Each side of a carry-by-hand lab instrument is a flat aluminium frame with large windows, up to about 140 x 160 mm, which must be closed against fingers and splashes while people can still see in; two per instrument, 50 a year. From its lower front corner the frame is 396 mm long and 414 high; above 38 mm its front edge steps back by 32, with a 6 mm radius in the step, and its upper corners are rounded 37 at the front and 28 at the rear. M3 threads wait at (10.5, 16), (44.5, 187), (44.5, 356.5), (125.5, 402.5), (305.5, 402.5), (389.5, 356.5), (389.5, 187) and (389.5, 16), and 1.5 mm covers lie on the frame's front, top and rear edges, whose cut ends should not show. Expect room temperature give or take 20 degrees, and hands pushing on it.

It has to be see-through and survive knocks in carrying, so I use polycarbonate, 1.5 mm thick and smoked. A router cuts the outline and holes from flat sheet without tooling.

The outline follows the frame but stands 2 mm outside it at the front, top and rear. The covers there are 1.5 mm thick, so the skin hides their ends and stands 0.5 mm proud. The bottom edge stays level with the frame's.

Polycarbonate grows more than aluminium: over the 509 mm between the screws farthest apart, (65 - 23) x 10⁻⁶ x 509 x 20 K = 0.4 mm. The holes are 3.8 mm for M3 screws, 0.4 mm of room all round, which takes that up without buckling the sheet.

All holes are plain and the piece is flat, so one drawing serves left and right; it is simply turned over.

The part in CadQuery (millimetres):

```python
"""Side skin, drawn flat: x runs from front to rear, y upward. The frame's lower front corner lies at (2, 16)."""

import cadquery as cq

LENGTH = 400
TOP = 432
FOOT_H = 16
FRONT, TOE_TOP = 32, 54
R_FRONT, R_REAR, R_TOE = 39, 30, 4
COVER = 1.5
COVER_HOLE = 3.8
SKIN_SCREWS = [(12.5, 32), (46.5, 203), (46.5, 372.5), (127.5, 418.5), (307.5, 418.5), (391.5, 372.5), (391.5, 203), (391.5, 32)]


def outline(*corners):
    """A plate with its corners at (x, y, corner radius)."""
    plate = cq.Workplane("XY").polyline([corner[:2] for corner in corners]).close().extrude(COVER)
    for x, y, radius in corners:
        plate = plate.edges("|Z").edges(cq.selectors.NearestToPointSelector((x, y, COVER / 2))).fillet(radius)
    return plate


skin = outline((0, FOOT_H, 1), (LENGTH, FOOT_H, 1), (LENGTH, TOP, R_REAR),
               (FRONT, TOP, R_FRONT), (FRONT, TOE_TOP, R_TOE), (0, TOE_TOP, 1))
skin = skin.faces(">Z").workplane(origin=(0, 0, 0)).pushPoints(SKIN_SCREWS).hole(COVER_HOLE)

result = skin
```
